- The part closes the moving end of a ceramic vacuum envelope and carries the foot of the bellows that seals the stem.
- All depths are from its outer flat face, into the bottle.
- Bellows: it is 50 mm outside and 37 mm inside, and its end stands at 1.3 mm on 0.1 mm of filler. It must be centred and sealed.
- Guide ring, outside: 54 mm across, with a 45.9 mm spigot that enters 1.1 mm.
- Ceramic: 102 mm outside, 93 mm bore, end at 11.1 mm, with 0.1 mm of filler. After brazing at 800 °C it shrinks only about 0.3 mm on radius.
- An 88 mm tubular shield stands on the inner floor and is centred there.
- The stem carries 1250 A, 50 Hz, through the middle.
- A side push on the stem tilts the guide ring with 11 N m.
- One atmosphere acts from outside; 20,000 pieces a year.

Four brazed joints meet in this cup, so its turned faces matter most. It is blanked, drawn and pierced from 2 mm 304L, then lip, hole and socket are turned together so that they share one axis. Nickel plating lets the filler wet it. The steel is non-magnetic, as it rings the conductor.

A socket 50.1 across and 0.8 deep takes the bellows' cuff, so filler can lap both its end and its rim. The 1.2 ledge left beneath has a 46 hole, which centres the guide ring's spigot from the other side.

At the ceramic, the 98 rim is thinned to 0.8 over its last 5 mm. That lip gives as the steel shrinks; a cone blends it into the wall. The 3 mm inside corner begins at 88 diameter and centres the tubular shield.

The 11 N m tilt is 4.8 N/mm at the guide ring's edge. A strip of floor held stiffly at both sides, 20 long, sees about 70 MPa. If the rim lets it turn, that could reach 140, so I would test it.

The part in CadQuery (millimetres):

```python
"""Moving seal cup."""

import cadquery as cq

BRAZE_PLAY = 0.1
CUP_D, CUP_H, CUP_T, CUP_R = 98, 11, 2, 3
LIP_T, LIP_H = 0.8, 5  # the thin lip gives as the cup shrinks more than the ceramic
SPIGOT_D = 46
BELLOWS_D = 50
SOCKET_DEPTH = 0.8
LEDGE_T = CUP_T - SOCKET_DEPTH  # under the bellows' cuff; the guide ring's spigot enters 1.1 of it


def make_drawn_cup(bore_d):
    """Outer face on z = 0, rim up. The cup rings the conductor, so it is non-magnetic."""
    outer, inner = CUP_D / 2, CUP_D / 2 - CUP_T
    bend = CUP_T + CUP_R
    return (
        cq.Workplane("XZ")
        .moveTo(bore_d / 2, 0)
        .lineTo(outer - bend, 0)
        .tangentArcPoint((outer, bend), relative=False)
        .lineTo(outer, CUP_H)
        .lineTo(inner, CUP_H)
        .lineTo(inner, bend)
        .tangentArcPoint((inner - CUP_R, CUP_T), relative=False)
        .lineTo(bore_d / 2, CUP_T)
        .close()
        .revolve(360, (0, 0), (0, 1))
    )


def with_lip(drawn_cup):
    """The cup, with its rim bored to a lip that stands on the middle of the ceramic's end."""
    lip, root = CUP_D / 2 - LIP_T, CUP_H - LIP_H
    bore = (
        cq.Workplane("XZ")
        .polyline([(lip - CUP_T, root - CUP_T), (lip, root), (lip, CUP_H), (lip - CUP_T, CUP_H)])
        .close()
        .revolve(360, (0, 0), (0, 1))
    )
    return drawn_cup.cut(bore)


plate = with_lip(make_drawn_cup(SPIGOT_D))

seat = (
    cq.Workplane("XY", origin=(0, 0, LEDGE_T))
    .circle((BELLOWS_D + BRAZE_PLAY) / 2)
    .extrude(CUP_T)
)

result = plate.cut(seat)
```
